- Closes one slot of a servo motor's stator after winding, and parts the two coils in it, which belong to different phases on a 600 V link.
- Measured from the shaft's axis: the slot's liner turns in at its mouth, and the inner face of those lips is at 16.55 mm, with a 1.8 mm gap between them. The liner's floor is at 21.75 mm.
- Just outside the lips the liner is 6 mm wide inside, and its flanks open at 20° to each side of the slot's middle.
- The coils start 18.1 mm out along their teeth and leave 1.2 mm between them.
- The liner is 66.5 mm long. There is free room for 2 mm more at each end, but for the rear end of one slot: there the tip of a temperature sensor stands 1.7 mm past the liner, in line with the gap between the coils.
- It goes in lengthwise, past finished coils, then is dipped in resin and cured at 150 °C. The winding is class F, 155 °C.
- 180,000 a year.

The slot is the same all along, so the wedge can be a profile cut to length: no mould, and a smooth part to slide past enamelled wire. Glass-filled PPS stands the curing and the class F winding.

Its back bears on the liner's lips and bridges their 1.8 mm gap, so no wire can reach the bore. The flanks follow the slot with 0.1 mm of play. The roof slopes to both sides, parallel to the faces of the two coils, and keeps them from creeping inward.

From the roof's ridge a fin 1 mm thick runs out between the coils, with 0.1 mm on each side. It ends 0.1 mm short of the liner's floor, so the phases are parted over the slot's full depth. One piece thus does the work of a wedge and a separator.

At 69.5 mm it stands 1.5 mm past the liner at each end, where the coils turn over the teeth. In the sensor's slot that leaves 0.2 mm to the sensor's tip.

The part in CadQuery (millimetres):

```python
"""Slot wedge. Closes the slot after winding, and is its phase separator."""

import math
import cadquery as cq

SHEET, STACK_L = 0.5, 55
SHOULDER_CUT = SHEET / 2  # what is ground from an end lamination at the nominal height
SHEETS = round((STACK_L + 2 * SHOULDER_CUT) / SHEET) - 2  # between the two end laminations
PILOT_SHEETS = 3
IRON_L = SHEET * (SHEETS + 2 + 2 * PILOT_SHEETS)
SLOTS = 9
TOOTH_W = 5.2
SLOT_SHOULDER = 16.3
SLOT_FLOOR = 22
HALF_PITCH = 180 / SLOTS
FORMER_T = 4
COIL_IN = 18.1
LINER_T = 0.25
LINER_L = IRON_L + 2 * FORMER_T
FIN_T, WEDGE_OVER = 1, 1.5  # the wedge's fin parts the two phases in a slot, and stands this far past the liner


def tan(angle):
    return math.tan(math.radians(angle))


def polar(radius, angle):
    return radius * math.cos(math.radians(angle)), radius * math.sin(math.radians(angle))


def slot_flank(depth, inset=0):
    """Half the slot's width at that distance from the axis."""
    return depth * tan(HALF_PITCH) - (TOOTH_W / 2 + inset) / math.cos(math.radians(HALF_PITCH))


def wedge_section():
    """Its back bears on the liner's lips and its roof on the two coils, and its fin stands between these."""
    cos, sin = polar(1, HALF_PITCH)
    inset, back = LINER_T + 0.1, SLOT_SHOULDER + LINER_T
    corner = COIL_IN * cos + (TOOTH_W / 2 + inset) * sin
    side = [(back, slot_flank(back, inset)), (corner, slot_flank(corner, inset)), ((COIL_IN - FIN_T / 2 * sin) / cos, FIN_T / 2), (SLOT_FLOOR - inset, FIN_T / 2)]
    return side + [(x, -y) for x, y in side[::-1]]


wedge = cq.Workplane("XY").polyline(wedge_section()).close().extrude(LINER_L / 2 + WEDGE_OVER, both=True)

result = wedge
```
